- Job: hangs from the shaft of a pool robot's flow paddle, rights the paddle under water and shows its angle to a magnetic switch behind a sealed wall
- Shaft: 8 mm across, with two flats 5.7 mm apart over its last 8 mm; a 2.9 mm screw enters its end. Datum: that end, on the axis.
- Bearing face: 8.3 mm back along the shaft
- Sealed wall: 16 mm ahead, with ribs that reach to 12.5 mm; the switch's board lies behind it, 49 mm below the axis
- Rim of that wall: 3 to 11 mm below the axis, reaches to 11.4 mm ahead; a screw lug on it reaches to 4.8 mm ahead, and down to 17.5 mm below the axis. Both pass the arm, swung aside, when the sealed housing is fitted from below
- Carries a magnet of 10 × 10 mm and a 13 mm steel ball, both kept in by a 12 mm washer and a 2.9 mm screw
- Stops on the hood: edges 16.9 mm to each side of the axis and 11.6 mm below it, to be met at 43°
- At 43° the paddle's own weight pulls outward with about 1.3 mN m; at least 2 mN m must be left to right it
- Under water all its life, without grease; 50,000 a year

Righting torque comes from weight times length. In water the ball and magnet weigh about 0.13 N. At 44 mm below the axis they give 0.13 × 44 × sin 43° = 3.9 mN m, so 2.6 remain after the paddle's share. That length also brings the magnet close above the switch's board.

I mould the arm in acetal, which hardly swells in water. It is a plate 3 mm thick and 9 mm wide, whose flanks meet the hood's stops at 43°. A socket with two flats drives it from the shaft without slip, and the screw only holds it on.

Magnet and ball share one stepped pocket. The magnet goes in first, toward the sealed wall, with a thin floor of plastic in front. The ball follows and stands slightly proud; the washer's edge overlaps it and keeps both in. One screw boss beside the pocket is enough.

CAD program (build123d, mm):

```python
"""Paddle arm. Hangs from the hub with the magnet and, behind it, a steel ball that rights the paddle under water; a screwed washer keeps both in. z runs along the shaft's axis toward the sealed wall, with the shaft's end, the brief's datum, at z = -81; y points up when the paddle is upright."""

import math
from build123d import *

Z = Vector(0, 0, 1)
SIDES = (1, -1)
DRAFT = 1
BOSS, PILOT, CLEAR = 6.8, 2.3, 3.3  # for ST2.9 thread-forming screws
HUB_SHAFT = 8
ARM_FROM, ARM_TO, ARM_L, ARM_W, ARM_FLAT = -89, -79, 44, 9, 2.85  # counterweight and magnet arm


def tan(degrees):
    return math.tan(math.radians(degrees))


def peg(at, d, length, way=Z, draft=DRAFT):
    """A round boss or core pin, d across at its root."""
    root = Plane(at, z_dir=way)
    return Solid.make_cone(d / 2, d / 2 - length * tan(draft), length, root) if draft else Solid.make_cylinder(d / 2, length, root)


def bore(at, d, length, way=Z):
    return peg(at, d, length, way, 0)


def pilot(at, depth, way=Z, d=PILOT):
    """A thread-forming screw's hole with its lead-in."""
    return spun([(0, 0), (d / 2 + 0.35, 0), (d / 2 + 0.04, 0.5), (d / 2 + 0.04 - depth * tan(0.55), depth), (0, depth)]).moved(Plane(at, z_dir=way).location)


def shape(points, r=0):
    """A flat outline with rounded corners; a third number gives a corner its own radius."""
    clockwise = sum(a[0] * b[1] - b[0] * a[1] for a, b in zip(points, points[1:] + points[:1])) < 0
    face = Face(Wire.make_polygon([p[:2] for p in (points[::-1] if clockwise else points)]))
    for x, y, *own in points:
        if radius := own[0] if own else r:
            face = face.fillet_2d(radius, [face.vertices().sort_by_distance((x, y, 0))[0]])
    return face


def oblong(w, l, r=0, x=0, y=0):
    return shape([(x - w / 2, y - l / 2), (x + w / 2, y - l / 2), (x + w / 2, y + l / 2), (x - w / 2, y + l / 2)], r)


def pad(face, start, end, draft=DRAFT, on=Plane.XY):
    """The outline drawn from one height to another, narrowing by the draft on its way."""
    solid = Solid.extrude(face, Z * abs(end - start))
    if draft:
        solid = solid.draft([f for f in solid.faces() if abs(f.normal_at().Z) < 0.5], Plane.XY, draft)
    return (solid if end > start else solid.mirror(Plane.XY)).moved(on.location * Location((0, 0, start)))


def spun(profile):
    """A profile of (radius, z) turned about Z."""
    return Solid.revolve(shape(profile).moved(Plane.XZ.location), 360, Axis.Z)


def beside_flats(play=0):
    """What the two flats of the hub's shaft leave out."""
    faces = [shape([(s * (ARM_FLAT + play), ARM_FROM), (s * (ARM_FLAT + play - 0.1), ARM_TO), (s * 5, ARM_TO), (s * 5, ARM_FROM)]) for s in SIDES]
    return [pad(face, -5, 5, 0, Plane.YZ) for face in faces]


BALL_D, MAGNET_D, MAGNET_T = 13, 10, 10
MAGNET_FROM, KEEPER_AT = ARM_TO - 2, (0, 10.3 - ARM_L, ARM_TO - 13.5)

plate, deep = ARM_TO - 3, ARM_TO - KEEPER_AT[2]
with BuildPart() as arm:
    add(pad(oblong(ARM_W, ARM_L, 0, 0, -ARM_L / 2), plate, ARM_TO, 0))
    add([peg((0, 0, ARM_TO), 13, ARM_TO - ARM_FROM, -Z), peg((0, -ARM_L, ARM_TO), BALL_D + 4.6, deep, -Z),
         peg((0, -ARM_L, ARM_TO), MAGNET_D + 4, MAGNET_T - 0.7)])
    add(peg((0, KEEPER_AT[1], ARM_TO), BOSS + 0.4, deep, -Z))
    socket = peg((0, 0, ARM_FROM), HUB_SHAFT, ARM_TO - 2 - ARM_FROM, Z, 0.55).cut(*beside_flats(0.05))
    pockets = [peg((0, -ARM_L, ARM_TO - deep), BALL_D + 0.3, deep - 2, Z, 0.55), peg((0, -ARM_L, MAGNET_FROM), MAGNET_D + 0.4, MAGNET_T, Z, 0.55)]
    add([socket, bore((0, 0, ARM_TO), CLEAR, 3, -Z), pilot(KEEPER_AT, 11), *pockets], mode=Mode.SUBTRACT)

result = arm.part
```
